- 60 a year, one for each robot. It closes the end of the main beam and carries the control cabinet.
- Beam: steel tube, 240 mm wide, 160 mm high, 5 mm wall, 10 mm outside corner radius.
- Cabinet: 43 kg, its centre 220 mm out from the plate. Count three times its weight for shaking.
- The cabinet's four M8 screws lie 180 mm apart across and 100 mm apart in height, centred on the tube's axis. They come from the cabinet's side and can't be reached from inside the tube.
- All cables pass on the tube's axis and need a 70 mm opening.
- An earth stud with a 13 mm flange sits 44 mm across and 46 mm up from the axis.
- A steel angle, 176 mm wide, also holds the cabinet. It lies flat against the beam's underside, from the plate's outer face to 55 mm along the beam, and so crosses the joint of plate and tube.

With nobody able to hold a nut inside the tube, the threads must be in the plate. That sets its thickness: 8 mm gives an M8 screw one diameter of thread.

Three times the cabinet's weight at 220 mm is 278 N m. Tipping about the plate's lower edge, it pulls each upper screw with about 1 kN, which this thread carries easily. The holes lie 25 mm inside the tube's walls, so the plate hardly bends between screw and weld.

The plate is S235, laser-cut to the tube's outline of 240 x 160 with the same 10 mm corners, then tapped and welded on all round. Underneath, the weld is ground flush, or its bead would hold the cabinet's angle off the beam. The 70 mm cable opening is cut in the same pass. The earth stud's flange clears it by more than 20 mm, and the stud is welded straight onto the steel.

The model, in FreeCAD:

```python
"""Beam end plate."""

import FreeCAD as App
import Part
from FreeCAD import Vector

RIGHT = Vector(1, 0, 0)


def row(middle, count, pitch):
    return [middle + (k - (count - 1) / 2) * pitch for k in range(count)]


def grid(us, vs):
    return [(u, v) for u in us for v in vs]


BEAM_H = 160
BEAM_W = 240
BEAM_R = 10
BEAM_END_T = 8
BEAM_END_YS = row(0, 2, 180)
BEAM_END_HOLES = grid(BEAM_END_YS, row(0, 2, 100))
BEAM_END_PORT_D = 70


def drill(shape, places, d, depth):
    """Drills along x from the face at x = 0; a place gives y, z."""
    return shape.cut([Part.makeCylinder(d / 2, depth, Vector(0, y, z), RIGHT) for y, z in places])


plate = Part.makeBox(BEAM_END_T, BEAM_W, BEAM_H, Vector(0, -BEAM_W / 2, -BEAM_H / 2))
corners = [e for e in plate.Edges if e.BoundBox.XLength > BEAM_END_T / 2]
plate = plate.makeFillet(BEAM_R, corners)
plate = drill(plate, BEAM_END_HOLES, 8, BEAM_END_T)
plate = drill(plate, [(0, 0)], BEAM_END_PORT_D, BEAM_END_T)

result = plate
Part.show(result)
```
